- Fixes the ball nut of a vertical axis to the saddle; screw and ram travel past it.
- Datum: screw axis, at the seat of the nut's flange; y toward the saddle, z up.
- Ball nut: 40 mm body, reaching 73 mm below the flange; six M6 screws on a 51 mm circle at 0, 45, 135, 180, 225 and 315° from x.
- Saddle: flat face at y = 30, with four 9 mm holes at x = ±36, z = -12 and -46 for M8 screws from behind.
- Ram: passes at y = -29; ribs and switch flags stand out from it from x = ±67 outward.
- Guide blocks: from x = ±86 outward.
- Four rubber buffers end the stroke, two upward and two downward, at x = ±48, y = 0. They are 30 mm wide, with M8 studs 20 mm long.
- Thrust: 2.7 kN rated, 8.1 kN peak.
- The nut must not be forced out of line with the screw. 60 a year.

Everything that this piece holds comes from a different side, so a solid block is simplest: S235 flat bar, 127 x 57.15 mm, sawn, faced at both ends to 70 mm, milled on the back and bored 40 mm through.

The bar's 57.15 mm fits the 59 mm between saddle and ram. Milling takes 0.3 mm off its back, shims fill that room, and 1.85 mm is left for the ram to pass. Its 127 mm carries both buffers fully, since they reach x = ±63. At 70 mm tall, the buffer threads from above and below, each drilled about 26 mm deep, don't meet.

Four M8 screws at about 16 kN each hold 4 x 16 x 0.15 = 9.6 kN by friction, above the 8.1 kN peak. There are no dowels, on purpose. The screws are tightened last with the ram run down, so the block shifts in the saddle's 9 mm holes until the nut sits true to the screw in x and z. In y the holes give it no play: a back 30 mm from the bore's axis would lie on the saddle's face and fix the nut, and the guides' height alone may be 0.1 mm out, so it could force the nut out of line by that much or more. The back is therefore a milled face, parallel to the bore and 29.7 mm from its axis. The gap that this leaves at the saddle, about 0.3 mm, is measured with the ram propped from below and the screws loose, and filled with slotted shims before they are tightened. Without the prop the ram's weight hangs on the loose screws and tilts the nut, and the ram falls if they are taken out.

CAD program (build123d, mm):

```python
"""Nut housing. Its screws are tightened last, with the ram run down and propped from below, so that the nut sets itself to the screw in x and z.
Before that, slotted shims fill the gap at the saddle, so that the nut isn't forced in y.

Origin on the screw's axis at the block's underside: the seat of the nut's flange, the brief's datum, is at z = 70.
"""

import math
from collections import namedtuple
from build123d import *

BACK = (0, 1, 0)
UP = (0, 0, 1)
DOWN = (0, 0, -1)
HANGING = (Align.CENTER, Align.CENTER, Align.MAX)


def row(pitch, count):
    return [(i - (count - 1) / 2) * pitch for i in range(count)]


def square(dx, dy, x=0, y=0):
    return [(x + a, y + b) for a in row(dx, 2) for b in row(dy, 2)]


def ring(d, angles, x=0, y=0):
    return [(x + d / 2 * math.cos(math.radians(a)), y + d / 2 * math.sin(math.radians(a))) for a in angles]


def level(points, z):
    return [(x, y, z) for x, y in points]


PITCH = {3: 0.5, 4: 0.7, 5: 0.8, 6: 1, 8: 1.25, 10: 1.5, 12: 1.75, 16: 2, 20: 2.5}
Guide = namedtuple("Guide", "width height waist pitch screw sink top gap block_w block_l steel_l holes deep")
GUIDE_30 = Guide(28, 26, 20.5, 80, 8, 12, 45, 6, 60, 97.4, 70, 40, 10)
GUIDE_25 = Guide(23, 22, 16.6, 60, 6, 9, 40, 5.5, 48, 84, 58, 35, 8)
RAIL_PAD_T = 15.4
RIDE = RAIL_PAD_T + GUIDE_30.top  # from a beam's face to what its blocks carry
BUFFER_THREAD = 8
BUFFER_STUD = 20
BRIDGE_D = 203.2
BRIDGE_Y = -438
BRIDGE_FRONT = BRIDGE_Y - BRIDGE_D / 2
SPACER_T = 12
SADDLE_T = 25
SADDLE_BACK = BRIDGE_FRONT - RIDE - SPACER_T
SADDLE_FRONT = SADDLE_BACK - SADDLE_T
RAIL_RISER_T = 19
RAM_BACK = SADDLE_FRONT - GUIDE_25.top - RAIL_RISER_T
SCREW_OFF = 29  # behind the ram plate
SCREW_Y = RAM_BACK + SCREW_OFF
NUT_HOUSING_W = 127
BLOCK_D = 57.15
SHIM_GAP = 0.3  # milled off the bar's back, parallel to the bore, and filled with shims at the saddle
NUT_D = 40
NUT_SCREWS = ring(51, (0, 45, 135, 180, 225, 315))
NUT_HOUSING_H = 70
NUT_BUFFERS = row(96, 2)
NUT_HOUSING_SCREWS = square(72, 34, 0, 41)


def facing(way, points):
    """Locations at the points, with z along `way`."""
    return [Plane(point, z_dir=way).location for point in points]


def drill(d, way, points, depth):
    """Holes into the face that looks toward `way`."""
    with Locations(*facing(way, points)):
        Cylinder(d / 2, depth, align=HANGING, mode=Mode.SUBTRACT)


def tap_blind(thread, way, points, depth):
    """Blind threads, with the tap drill three pitches deeper."""
    drill(thread, way, points, depth)
    drill(round(thread - PITCH[thread] + 0.01, 1), way, points, depth + 3 * PITCH[thread])


def bore(d, z, depth, lead=0.5):
    """A seat on the z axis that is open at height z, with its lead-in; a negative depth opens it downward."""
    down = math.copysign(1, depth)
    with BuildSketch(Plane.XZ) as half:
        Polygon((0, z), (d / 2 + lead, z), (d / 2, z - down * lead), (d / 2, z - depth), (0, z - depth), align=None)
    revolve(half.sketch, Axis.Z, mode=Mode.SUBTRACT)


back = SADDLE_FRONT - SCREW_Y - SHIM_GAP
with BuildPart() as block:
    with Locations((0, back)):
        Box(NUT_HOUSING_W, BLOCK_D - SHIM_GAP, NUT_HOUSING_H, align=(Align.CENTER, Align.MAX, Align.MIN))
    bore(NUT_D, NUT_HOUSING_H, NUT_HOUSING_H)
    tap_blind(6, UP, level(NUT_SCREWS, NUT_HOUSING_H), 16)
    tap_blind(BUFFER_THREAD, UP, [(x, 0, NUT_HOUSING_H) for x in NUT_BUFFERS], BUFFER_STUD + 2)
    tap_blind(BUFFER_THREAD, DOWN, [(x, 0, 0) for x in NUT_BUFFERS], BUFFER_STUD + 2)
    tap_blind(8, BACK, [(x, back, z) for x, z in NUT_HOUSING_SCREWS], 17)

result = block.part
```
